Design a spin coater's shell: deck, 60° keypad slope and front edge. Datum: spindle axis at bench level, z up, user at -y.
- Ends: flat side plates, inner faces at x ±127.
- Motor stand: the deck rests on it at z 158.5. M6 screws from below at (±34, ±50) pull it down with 2.5 kN each.
- Polypropylene bowl: 59.9 mm spigot on the axis, eight M4 screws on radius 90 from 0°, two 7 mm switch collars on radius 114 at 135° and 315°.
- Keypad centre: y -168.5, z 100.2. M3 studs at ±24 and ±72 across, ±31 along the slope. Display bezel 72 x 44, 27 left and 0.5 down the slope; key lead 67 right.
- Tray top: z 20, M5 screws at x -90, 0, 90, y -172.
- Rear panel: outer face y 123.5, M5 at x ±100, z 146.
Resist and isopropanol drip on it at 10 to 40 °C. 300 a year.

Resist solvents attack ABS, so I fold the shell from 1.5 mm 304. It is one laser-cut strip with four bends, which leaves seams only at the side plates. There it is welded, then polished.

A 22 mm lip laps the rear panel from outside. In front the sheet turns back under a nose and ends in a 25 mm lip on the tray. Outside radii are 15 mm at the brow and 8 mm at the nose.

The four 8.7 mm deck holes take M6 clinch nuts from above, so the screws pull the nuts into the sheet and the sheet onto the stand.

The bowl's M4 screws get 5.5 mm holes, 0.75 mm free all round. Polypropylene at radius 90 grows 90 x 0.00015 x 20 = 0.27 mm between 20 and 40 °C. The rear M5 holes are 6.5 mm, because they must meet the panel's nuts across a bend. The 75 x 47 window clears the display's bezel by 1.5 mm.

The model, in CadQuery:

```python
"""Hood. Rear lip, deck, slope, nose and front lip, folded from one strip."""

from math import cos, radians, sin, tan
import cadquery as cq

CLEAR = {3: 3.4, 4: 4.5, 5: 5.5, 6: 6.6}  # ISO 273 medium
COARSE_M5 = 6.5
CLINCH = {5: (6.4, 8.7, 2), 6: (8.7, 11, 4)}  # self-clinching nuts: hole, body, height
WIDTH = 260
FLOOR_Z, NOSE_Z, DECK_Z = 20, 44, 160
BACK_Y, BROW_Y = 125, -134
SLOPE = 60
NOSE_Y = BROW_Y - (DECK_Z - NOSE_Z) / tan(radians(SLOPE))
CHIN_Y = NOSE_Y + (NOSE_Z - FLOOR_Z) / tan(radians(SLOPE))
SHEET, SIDE_T = 1.5, 3
INSIDE_X = WIDTH / 2 - SIDE_T
BROW_R, NOSE_R, FOLD_R = 15, 8, 3  # outside radii
FRONT_LIP_Y, REAR_LIP_Z = -162, 138
FRONT_SCREWS = [(x, -172) for x in (-90, 0, 90)]
LIP_SCREWS = [(x, 146) for x in (-100, 100)]  # x, z
DECK_HOLE = 60.4
POST_PITCH = 100
DECK_SCREW_X = 34
BOWL_SCREW_R = 90
BOWL_SCREW_COUNT = 8
REED_R, REED_ANGLE = 114, 135  # two reed probes stand opposite in the bowl's wall, so that a lid tilted any way opens one
REED_DECK_HOLE = 8.5
PANEL_DROP = 69  # from the brow to the keypad's middle
PANEL = cq.Plane(
    origin=(0, BROW_Y - PANEL_DROP * cos(radians(SLOPE)), DECK_Z - PANEL_DROP * sin(radians(SLOPE))),
    xDir=(1, 0, 0),
    normal=(0, -sin(radians(SLOPE)), cos(radians(SLOPE))),
)
WINDOW_AT = (-27, -0.5)
WINDOW_R = 2
PANEL_STUD_PITCH, PANEL_STUD_Y = 48, 31  # close enough to squeeze the gasket all round
TAIL_AT, TAIL_SLOT = (67, 0), (12, 24)  # for the key board's tail
LCD_CUTOUT = (75, 47)


def folded(corners, thickness, half_width):
    """A folded sheet along x, from its outer face: corners (y, z) run anticlockwise, bends give their outside radius."""
    points = [cq.Vector(*corner[:2]) for corner in corners]
    runs = [(b - a).normalized() for a, b in zip(points, points[1:])]
    normals = [cq.Vector(-run.y, run.x) for run in runs]
    inner = []
    for corner, point, before, after in zip(corners, points, normals[:1] + normals, normals + normals[-1:]):
        inside = point + (before + after) * (thickness / (1 + before.dot(after)))
        inner.append((inside.x, inside.y, *(radius - thickness for radius in corner[2:])))
    section = [corner[:2] for corner in [*corners, *reversed(inner)]]
    sheet = cq.Workplane("YZ").polyline(section).close().extrude(half_width, both=True)
    # inner bends first, or the outer ones would break through the sheet
    for y, z, radius in (corner for corner in inner + corners if len(corner) == 3):
        sheet = sheet.edges(cq.selectors.NearestToPointSelector((0, y, z))).fillet(radius)
    return sheet


HOUSING_PROFILE = [(BACK_Y, DECK_Z, FOLD_R), (BROW_Y, DECK_Z, BROW_R), (NOSE_Y, NOSE_Z, NOSE_R), (CHIN_Y, FLOOR_Z, FOLD_R)]

hood = folded([(BACK_Y, REAR_LIP_Z), *HOUSING_PROFILE, (FRONT_LIP_Y, FLOOR_Z)], SHEET, INSIDE_X)

# under the bowl
deck_holes = (
    cq.Workplane("XY", origin=(0, 0, DECK_Z))
    .circle(DECK_HOLE / 2)
    .polarArray(BOWL_SCREW_R, 0, 360, BOWL_SCREW_COUNT)
    .circle(CLEAR[5] / 2)  # wide, as the bowl grows with heat
    .polarArray(REED_R, REED_ANGLE, 360, 2)
    .circle(REED_DECK_HOLE / 2)
    .rarray(2 * DECK_SCREW_X, POST_PITCH, 2, 2)
    .circle(CLINCH[6][0] / 2)
    .extrude(-SHEET)
)

# For the display, the key board's lead and the studs.
openings = (
    cq.Sketch()
    .push([WINDOW_AT])
    .rect(*LCD_CUTOUT)
    .reset()
    .push([TAIL_AT])
    .rect(*TAIL_SLOT)
    .reset()
    .vertices()
    .fillet(WINDOW_R)
    .reset()
    .rarray(PANEL_STUD_PITCH, 2 * PANEL_STUD_Y, 4, 2)
    .circle(CLEAR[3] / 2)
    .reset()
)
panel_openings = cq.Workplane(PANEL).placeSketch(openings).extrude(-SHEET)

front_holes = (
    cq.Workplane("XY", origin=(0, 0, FLOOR_Z))
    .pushPoints(FRONT_SCREWS)
    .circle(CLINCH[5][0] / 2)
    .extrude(SHEET)
)
lip_holes = (
    cq.Workplane("XZ", origin=(0, BACK_Y, 0))
    .pushPoints(LIP_SCREWS)
    .circle(COARSE_M5 / 2)
    .extrude(SHEET)
)

result = hood.cut(deck_holes).cut(panel_openings).cut(front_holes).cut(lip_holes)
```
